Four of these close the pivots of each seatpost, 120,000 a year. The screw's job is to pull the end of a pivot pin hard against the inside of a fork ear, and to be the way the pin is driven out again.

From the ear's outer face: a 90° countersink 11.6 mm across at the surface runs into a 5.3 mm hole, and the ear is 4 mm thick there. The pin's end touches its inner side. The pin has a plain mouth 1.5 mm deep, then an M5 thread down to 11 mm from its end.

Nothing may stand out from the face, because the rider's legs pass it. Workshops have a 4 mm hexagon key. The joint sees vibration, water and road salt.

Legs and salt point to a flush stainless screw. It is 304, headed in two blows with the thread rolled, then tumbled and passivated.

The conical head is 11 mm across with a 0.3 mm rim, and sits level with the ear in its 90° countersink. The 4 mm socket is 2.2 mm deep, where the cone is still 7.2 mm across, so there is metal around the hexagon's corners.

At 13 mm long, the screw reaches 9 mm into the pin. After the plain mouth that leaves 7.5 mm of thread, about 1.5 diameters, and the tip stops 2 mm short of the end of the tapping. A short 4.5 mm neck joins head and thread; it is close to the M5 pitch diameter, which is the blank size for rolling. The thread starts inside the pin's plain mouth, so it does not jam there before the pin is tight. Threadlocker holds it against vibration.

The model, in CadQuery:

```python
"""Pivot screw."""

import math

import cadquery as cq

CAP_D, CAP_RIM, SOCKET, SOCKET_DEPTH = 11, 0.3, 4, 2.2  # heads of axles and pivot screws
SINK_D = CAP_D + 2 * CAP_RIM
THREAD = 5
SCREW_L, SCREW_THREADED, SCREW_NECK = 13, 8.5, 4.5


def capped(shank):
    """A pin under a countersunk socket head whose top is at z = 0; shank: (r, z) from the head to the tip."""
    neck = shank[0][0]
    pin = (
        cq.Workplane("XZ")
        .polyline([(0, shank[-1][1]), *shank[::-1], (neck, neck - SINK_D / 2), (CAP_D / 2, -CAP_RIM), (CAP_D / 2, 0), (0, 0)])
        .close()
        .revolve(360, (0, 0), (0, 1))
    )
    socket = cq.Workplane("XY").polygon(6, SOCKET / math.cos(math.pi / 6)).extrude(-SOCKET_DEPTH)
    return pin.cut(socket)


run_out = SCREW_THREADED - SCREW_L

result = capped([(SCREW_NECK / 2, run_out), (THREAD / 2, run_out), (THREAD / 2, 0.6 - SCREW_L), (THREAD / 2 - 0.6, -SCREW_L)])
```
